Inside the side wall of a linear axis sit three slot sensors, and each needs something to stand on: 1,200 a year.

Datum: the wall's inner face, and the line of its mounting slots. The wall is 2 mm thick there, and M3 x 6 screws come through it from outside, 7 mm apart. With them loose, the bracket must slide along the wall to set the sensor, without turning. The sensor's foot is 22 long and 2 thick. It rests 5.2 above the slot line and has two holes for M3 x 6 screws, 15 apart and 4.4 from the wall. Leads pass 4.9 below the slot line. The carriage comes within 10 mm of the wall. Loads are only the sensor's few grams and vibration.

Both sets of screws leave 4 mm for thread, after 2 mm of wall or 2 mm of sensor foot. Bent sheet would offer only its own thickness, so the bracket is a solid bar.

Bright square steel bar of 7.94 mm has usable faces as bought. It is sawn to 22 mm, the length of the sensor's foot, then drilled and tapped in a jig and zinc plated. It stands 2 mm clear of the carriage, and its underside lies 2.7 mm below the slot line, above the leads.

The four M3 threads go right through, two from the wall side and two from the top. They cross in the bar, so their places along it matter: at 3.5 and 7.5 mm from the middle they are 4 mm apart, which leaves 1 mm of steel between them. Two screws in the wall's slot keep the bracket from turning while it is set.

CAD program (build123d, mm):

```python
"""Sensor bracket. A solid bar, so that its four M3 screws have 4 of thread each.
The wall's inner face is at x = 28 and the line of its slots at z = 30.5; y runs along the wall from the bracket's middle, and z is up."""

from build123d import *

LEDGE_X = 28
GROOVE_Z = 30.5
SENSOR_Z = 35.7
SENSOR_TAB, SENSOR_HOLE_X, SENSOR_HOLES = (7, 22, 2), 23.6, 15
BRACKET_W = 7.938
BRACKET_HOLES = 7
SIDES = (1, -1)


def facing(way, *points):
    """Places whose z points out of a face."""
    return Locations(*[Plane(origin=p, z_dir=way) for p in points])


def window(x, y, radius=0):
    """A rectangle between two x and two y."""
    with BuildSketch() as shape:
        with Locations((sum(x) / 2, sum(y) / 2)):
            Rectangle(abs(x[1] - x[0]), abs(y[1] - y[0]))
        if radius:
            fillet(shape.vertices(), radius)
    return shape.sketch


with BuildPart() as bracket:
    with BuildSketch(Plane.XZ):
        add(window((LEDGE_X - BRACKET_W, LEDGE_X), (SENSOR_Z - BRACKET_W, SENSOR_Z)))
    extrude(amount=SENSOR_TAB[1] / 2, both=True)
    with facing((1, 0, 0), *[(LEDGE_X, k * BRACKET_HOLES / 2, GROOVE_Z) for k in SIDES]):
        Hole(1.5, BRACKET_W)
    with Locations(*[(SENSOR_HOLE_X, k * SENSOR_HOLES / 2, SENSOR_Z) for k in SIDES]):
        Hole(1.5, BRACKET_W)

result = bracket.part
```
